Design the nose skin of a warehouse robot. Datum is the floor under the robot's middle, x forward. Side panels end at x 388.5, outer faces at y ±425, 30 to 256 mm high, with a 20 mm bevel at 45° along the top. A lid lies at 256. The frame's end wall stands at x 570. Nothing may pass a circle of 720 mm radius about the datum. A laser scanner's head, 40 mm across and 21 high, is centred at x 579, height 104, and must see 180° level. Below it an 18 mm sonar looks out at height 66. Leave free a control panel, 400 mm wide from height 140 up, and a bumper strip, 644 mm wide up to height 42. A power switch with a 19 mm body sits on the right side at x 417, height 174. Steel straps will be bonded inside. 300 a year.

The nose curves two ways at its corners, which bent sheet can't follow, and 300 a year suits a vacuum-forming tool. I use ABS, painted, with a wall of about 4 mm. The sheet thins as it is pulled 209 mm deep: with the tool's waste flanks at 45° above and below, 0.53 m² stretches to about 0.85 m². A 4 mm sheet would end at 2.5 mm on average, so I start from 6 mm, which leaves 3.8 mm, and less at the corners. The sides lean in by 3° so that the cover leaves the tool. With corners of 100 mm radius and the front at x 600 it sweeps 693 mm. The scanner decides the face: a level groove runs right across, 24 mm deep and 36 high at its mouth, with 8° of draft. Its floor lies at x 576, 3 mm behind the beam's axis, so the beam leaves freely to both sides. A 48 × 24 window lets the head through. The router then cuts the panel's notch with 14 mm corners, a 660 mm notch for the bumper and a 20 mm sonar hole; the 20 mm switch hole is drilled square to the leaning side. The top edge stays 0.3 mm under the lid, so the lid never rests on plastic.

CAD program (CadQuery, mm):

```python
"""Front cover."""

import math
import cadquery as cq


def polar(radius, angle):
    return radius * math.cos(math.radians(angle)), radius * math.sin(math.radians(angle))


LENGTH, WIDTH, CORNER = 1200, 850, 100
SKIN_LOW, SKIN_HIGH, BEVEL = 30, 256, 20
SEAM, SEAM_GAP = 390, 3
COVER_WALL, COVER_BLEND, COVER_PLAY = 4, 4, 0.3
COVER_DRAFT = 3  # the covers' sides lean in so that they leave the forming tool
GROOVE_Z, GROOVE_H, GROOVE_DEPTH, GROOVE_DRAFT = 104, 36, 24, 8
FASCIA_W = 400
FASCIA_LOW = 140
FASCIA_R = 14
EDGE_W, EDGE_HIGH = 660, 44
SCAN_WINDOW, WINDOW_R = (48, 24), 4
SONAR_Z, SONAR_D = 66, 18
SWITCH_X = 417
SWITCH_Z = 174
SWITCH_HOLE = 20
END_X = 570


def window(u, v, width, height, radius):
    """A round-cornered opening through the cover's end."""
    return (
        cq.Workplane("YZ", origin=(END_X, 0, 0))
        .center(u, v)
        .rect(width, height)
        .extrude(LENGTH / 2 - END_X)
        .edges("|X")
        .fillet(radius)
    )


def cover_side(x, inset=0):
    """Half the width of an end cover."""
    slope = math.tan(math.radians(COVER_DRAFT))
    return WIDTH / 2 - (x - SEAM) * slope - inset * math.hypot(1, slope)


def end_plan(inset, start):
    nose = LENGTH / 2 - inset
    points = [
        (start, -cover_side(start, inset)),
        (nose, -cover_side(nose, inset)),
        (nose, cover_side(nose, inset)),
        (start, cover_side(start, inset)),
    ]
    return cq.Sketch().polygon(points + points[:1]).vertices(">X").fillet(CORNER - inset)


def knee(inset):
    """Where the bevel begins, that far inside the skin."""
    return SKIN_HIGH - BEVEL - inset * math.tan(math.radians(22.5))


def groove(inset):
    """The groove across the cover's nose."""
    lean = math.tan(math.radians(GROOVE_DRAFT))
    floor, mouth = LENGTH / 2 - GROOVE_DEPTH - inset, LENGTH / 2 + 1

    def half(x):
        return GROOVE_H / 2 + (x - LENGTH / 2) * lean + inset * math.hypot(1, lean)

    points = [
        (floor, GROOVE_Z - half(floor)),
        (mouth, GROOVE_Z - half(mouth)),
        (mouth, GROOVE_Z + half(mouth)),
        (floor, GROOVE_Z + half(floor)),
    ]
    profile = cq.Sketch().polygon(points + points[:1]).vertices("<X").fillet(COVER_BLEND + inset)
    return cq.Workplane("XZ", origin=(0, WIDTH / 2, 0)).placeSketch(profile).extrude(WIDTH)


def cover_body(inset, start, low, high):
    """The solid inside an end cover's outer face, or that far within it."""
    blend = COVER_BLEND + COVER_WALL - inset
    return (
        cq.Workplane("XY", origin=(0, 0, low))
        .placeSketch(end_plan(inset, start))
        .extrude(high - low)
        .faces(">Z")
        .edges()
        .filter(lambda e: e.Center().x > start + 1)
        .chamfer(high - knee(inset))
        .edges()
        .filter(lambda e: abs(e.Center().z - knee(inset)) < 0.01)
        .fillet(blend)
        .cut(groove(inset))
        .edges("|Y")
        .filter(
            lambda e: abs(e.Center().x - LENGTH / 2 + inset) < 0.01
            and abs(e.Center().z - GROOVE_Z) < GROOVE_H
        )
        .fillet(blend)
    )


def cover_notches():
    """The cover's notches, (y, z, width, height, corner radius): for the control panel and for the bumper."""
    return [
        (0, SKIN_HIGH, FASCIA_W, 2 * (SKIN_HIGH - FASCIA_LOW), FASCIA_R),
        (0, SKIN_LOW, EDGE_W, 2 * (EDGE_HIGH - SKIN_LOW), 2 * WINDOW_R),
    ]


SCAN_OPENING = (0, GROOVE_Z, *SCAN_WINDOW)
SONAR_HOLE = SONAR_D + 2
SWITCH_PLANE = cq.Plane(
    origin=(SWITCH_X, -cover_side(SWITCH_X), SWITCH_Z),
    xDir=(*polar(1, COVER_DRAFT), 0),
    normal=(*polar(1, COVER_DRAFT - 90), 0),
)

cover = cover_body(0, SEAM + SEAM_GAP / 2, SKIN_LOW, SKIN_HIGH - COVER_PLAY).cut(
    cover_body(COVER_WALL, SEAM - 10, SKIN_LOW - 10, SKIN_HIGH + 10)
)
for opening in cover_notches() + [(*SCAN_OPENING, WINDOW_R)]:
    cover = cover.cut(window(*opening))

sonar_hole = cq.Workplane("YZ").center(0, SONAR_Z).circle(SONAR_HOLE / 2).extrude(LENGTH)
switch_hole = (
    cq.Workplane(SWITCH_PLANE)
    .workplane(offset=COVER_WALL)
    .circle(SWITCH_HOLE / 2)
    .extrude(-3 * COVER_WALL)
)

result = cover.cut(sonar_hole).cut(switch_hole)
```
